Two of these sit one above the other, 42 mm apart, on the back of a robot and take its charging current: 28.8 V, 40 A, several times a day. That makes 4,000 a year.

Datum: the centre of the bar's back face, which lies on a plastic shell wall 3 mm thick. A sprung pin on the dock lands up to 30 mm to either side of the centre and up to 3 mm above or below it, and rubs a little. Trim 3 mm high surrounds the bar and will be cut to its outline. The face must stand clear of the trim, but no more than 10 mm from the shell, or the bar would hit walls before the body does.

Two M4 × 8 screws come from behind at 25 mm to the left and right. One passes a 1 mm cable terminal and a 3 mm conducting spacer; the other passes a 0.8 mm washer and the wall. Nothing may show in front.

Where the pin lands sets the face, not the current. Through 14 × 8 mm of brass, 40 A loses about a millivolt. The bar is 82 × 14 mm with round ends. After a 1.5 mm bevel the flat is still 11 mm high, which covers the ±3 mm, and the pin slides up the bevel instead of catching.

Brass C360 mills and taps cleanly, and nickel plating keeps the contact face from tarnishing. It is milled from flat bar in two set-ups.

The thickness comes from the screws. They reach 4 to 4.2 mm into the bar, so the M4 thread is 5.5 mm deep and its core hole 6.8 mm. At 8 mm thick, 1.2 mm of solid metal is left in front and the face stays whole. It stands 5 mm proud of the trim and 2 mm inside the limit.

The core holes must end flat, as drawn. An ordinary drill taken 6.8 mm deep at its full width would run its point 1 mm further and leave only 0.2 mm under the face. So they are drilled 5.8 mm deep at full width, then a 3 mm end mill circles them out to the same 3.3 mm, flat at 6.8 mm. That leaves 1.3 mm below the thread for the lead of a bottoming tap.

The part in CadQuery (millimetres):

```python
"""Contact bar."""

import cadquery as cq

CONTACT_W = 82
CONTACT_H = 14
CONTACT_HOLES = 50

CONTACT_T, CONTACT_THREAD, CONTACT_BEVEL = 8, 5.5, 1.5


def make_contact_bar():
    return (
        cq.Workplane("XY")
        .slot2D(CONTACT_W, CONTACT_H)
        .extrude(CONTACT_T)
        .faces(">Z")
        .edges()
        .chamfer(CONTACT_BEVEL)
        .copyWorkplane(cq.Workplane("XY"))
        .rarray(CONTACT_HOLES, 1, 2, 1)
        .circle(4 / 2)
        .cutBlind(CONTACT_THREAD)  # M4
        .rarray(CONTACT_HOLES, 1, 2, 1)
        .circle(3.3 / 2)
        .cutBlind(CONTACT_THREAD + 1.3)
    )


result = make_contact_bar()
```
